A toy for children from three years carries three AA cells in a bay that opens downward. This piece closes the bay. 200,000 are needed a year.

Datum: the middle of the opening, on the toy's underside; y to the rear, z up into the toy.

- Opening 55.7 × 44.7 mm, its rear corners cut by 2.1 × 2.6 mm. The toy's floor is 1.2 mm thick.
- In front, at x = ±19.5, two slots 10.5 mm wide pass through the bay's wall up to z = 4.7. The floor's edge lies there at y = −24.2.
- At the rear, a boss at (0, 25.5) with its face at z = 4.4 takes a 2.3 mm tapping screw 8 mm long, head 4.4 × 1.9 mm. The pocket round it is 16.4 mm wide and ends at y = 28.1, its rear corners cut by 3 × 2.4 mm.
- Cells 14.3 mm across lie along x at y = −14.6, 0 and 14.6, lowest point z = 1.75.
- Opens only with a tool. The screw stays with the piece, and nothing stands out below.
- Holds 69 g of cells in a 0.85 m drop.

The door must come off often, yet only with a screwdriver, so one edge hooks in and the other is screwed. I mould it in ABS, which stands knocks.

The plate is 1.6 mm thick and ends 0.15 mm below the cells. Two tabs, 10 mm wide and 1.8 mm thick, reach 3.3 mm over the floor's edge. The door tilts in on them and swings shut. Two wide tabs also keep it from twisting.

At the rear an ear 2 mm thick lies 1.9 mm above the underside, so the screw's head ends flush. Between ear and boss 0.5 mm stays free for a washer that grips the thread and keeps the screw in the door.

A rim 1 mm thick stands 2.2 mm above the plate. It stiffens the plate and clears the bay's wall by about 0.25 mm a side; the plate's upper edge, with about 0.17 mm, centres the door. Two 1 mm ribs stand between the cells and stiffen it from side to side. They don't help over the 49.7 mm from the floor's edge to the screw: there the plate and the rim's two sides alone carry the cells, and a drop test with the cells in must show that they hold.

The model, in build123d:

```python
"""Battery door, in the whole toy's coordinates: the brief's datum lies at (0, 19.5, 4)."""

import math
from build123d import *

S = "smooth"  # marks a point that a curve runs through; all other points are corners
WALL = 1.2  # shells
RIB = 1
DRAFT = 1  # degrees
RIB_DRAFT = 0.6
INSIDE_R = WALL / 2  # in the inside corners between walls
SCREW_HEAD_H = 1.9
KEEPER = (1.8, 4.5, 0.5)  # bore, outside, thickness of the washer that keeps the screw in the battery door
CLEAR_D = 2.5
FLOOR_Z = 4
CELL_PITCH = 14.6
BAY_X = 27.7
BAY_Y = 19.5
BAY_CORNER = (2.1, 2.6)
DOOR_T = 1.6
DOOR_RIM_H = 2.3
DOOR_TAB_X, DOOR_TAB_W, DOOR_TAB_T, DOOR_TAB_L = 19.5, 10, 1.8, 5.3
DOOR_SCREW_Y, DOOR_EAR, DOOR_EAR_T = 45, [(0, 40), (8, 40), (8, 45), (5, 47.4), (0, 47.4)], 2


def both(half):
    """An outline and its mirror image about X = 0."""
    return [*half, *[(-p[0], *p[1:]) for p in half[::-1] if p[0]]]


def rect(x0, x1, y0, y1):
    return [(x0, y0), (x1, y0), (x1, y1), (x0, y1)]


def lean(height, angle=DRAFT):
    return height * math.tan(math.radians(angle))


def shifted(outline, inset):
    """An outline moved inward."""
    spots = [Vector(p[0], p[1]) for p in outline]
    hand = math.copysign(1, sum(a.cross(b).Z for a, b in zip(spots, spots[1:] + spots[:1])))
    normals = [Vector(0, 0, hand).cross(b - a).normalized() for a, b in zip(spots, spots[1:] + spots[:1])]
    moved = [spot + (m + n) * (inset / (1 + m.dot(n))) for spot, m, n in zip(spots, normals[-1:] + normals, normals)]
    return [(spot.X, spot.Y, *p[2:]) for spot, p in zip(moved, outline)]


def loop(spots, like):
    """A closed wire through spots, with the corners and the spacing of the outline like."""
    spots, count = [Vector(p) for p in spots], len(like)
    corners = [k for k, p in enumerate(like) if S not in p]
    edges = []
    for a, b in zip(corners or [0], [*corners[1:], corners[0] + count] if corners else [count]):
        run, steps = [spots[k % count] for k in range(a, b + 1)], [0]
        for k in range(a, b):
            steps.append(steps[-1] + math.dist(like[k % count][:2], like[(k + 1) % count][:2]))
        ways = None if corners else [(run[1] - run[-2]) / (steps[1] + steps[-1] - steps[-2])] * 2
        edges.append(Edge.make_line(*run) if len(run) == 2 else Edge.make_spline(run, ways, parameters=steps, scale=False))
    return Wire(edges)


def flat(outline, z=0, inset=0):
    return loop([(p[0], p[1], z) for p in shifted(outline, inset)], outline)


def prism(outline, z0, z1, inset=0, draft=DRAFT):
    """An outline drawn from z0 to z1; it narrows toward z1."""
    return Solid.make_loft([flat(outline, z0, inset), flat(outline, z1, inset + lean(abs(z1 - z0), draft))], ruled=True)


def post(at, d, z0, z1, draft=RIB_DRAFT):
    """A round post or hole, d across at its tip z1 and wider at its root z0."""
    plane, high = Plane((*at, z0), z_dir=(0, 0, z1 - z0)), abs(z1 - z0)
    return Solid.make_cone(d / 2 + lean(high, draft), d / 2, high, plane) if draft else Solid.make_cylinder(d / 2, high, plane)


def cut(*tools):
    """A tool is a solid, or a pattern of them in a list."""
    for tool in tools:
        add(tool, mode=Mode.SUBTRACT)


def blade(x0, x1, y0, y1, z0, root=26):
    """A rib that has these sizes at its free edge z0."""
    return prism(rect(x0, x1, y0, y1), z0, root, draft=-RIB_DRAFT)


BAY_FRONT, BAY_REAR = (BAY_Y + side * (1.5 * CELL_PITCH + 0.3) for side in (-1, 1))
BAY = both([(BAY_X, BAY_FRONT), (BAY_X, BAY_REAR - BAY_CORNER[1]), (BAY_X - BAY_CORNER[0], BAY_REAR)])
LINK_CONTACTS = [(1, BAY_Y - CELL_PITCH / 2), (-1, BAY_Y + CELL_PITCH / 2)]
DOOR_TABS = [(side * DOOR_TAB_X - DOOR_TAB_W / 2, side * DOOR_TAB_X + DOOR_TAB_W / 2) for side in (1, -1)]
DOOR_EAR_Z = FLOOR_Z + SCREW_HEAD_H + DOOR_EAR_T
DOOR_STEP_Z = DOOR_EAR_Z + KEEPER[2]
DOOR_SCREW_AT = (0, DOOR_SCREW_Y)

top, step = FLOOR_Z + DOOR_T, FLOOR_Z + WALL + 0.1
ear_z, tip = DOOR_EAR_Z - DOOR_EAR_T, BAY_FRONT - DOOR_TAB_L
tab = [(BAY_FRONT + 2, top - 0.5), (BAY_FRONT + 1.8, step + DOOR_TAB_T), (tip + 0.8, step + DOOR_TAB_T), (tip, step + 0.8), (tip - 0.05, step), (BAY_FRONT - 0.2, step), (BAY_FRONT + 0.2, top - 0.8)]
ear = [(BAY_REAR - 2.1, top - 0.5), (BAY_REAR - 0.3, top - 0.5), (BAY_REAR + 0.3, ear_z), (BAY_REAR + 9, ear_z), (BAY_REAR + 9, DOOR_EAR_Z), (BAY_REAR - 1.6, DOOR_EAR_Z)]
with BuildPart() as door:
    plate, rim = prism(BAY, top, FLOOR_Z, 0.05, 8), prism(BAY, top - 0.2, top + DOOR_RIM_H - 0.1, 0.12)
    plate, rim = (solid.fillet(INSIDE_R, solid.edges().filter_by(lambda edge: edge.bounding_box().size.Z > 0.5)) for solid in (plate, rim))  # as the bay's corners
    add(plate)
    add(rim - prism(BAY, top + DOOR_RIM_H, top - 0.3, 0.15 + RIB))
    for x0, x1 in DOOR_TABS:
        add(prism(tab, x0, x1, draft=0).moved(Plane.YZ.location))
    add(prism(ear, -9, 9, draft=0).moved(Plane.YZ.location) & prism(both(DOOR_EAR), FLOOR_Z, DOOR_EAR_Z + 1, draft=0))
    cut(post(DOOR_SCREW_AT, CLEAR_D, FLOOR_Z, DOOR_STEP_Z + 1, 0))
    for _, y in LINK_CONTACTS:  # ribs between the cells
        add(blade(-BAY_X + 0.7, BAY_X - 0.7, y - RIB / 2, y + RIB / 2, top + DOOR_RIM_H - 0.2, top - 0.5))

result = door.part
```
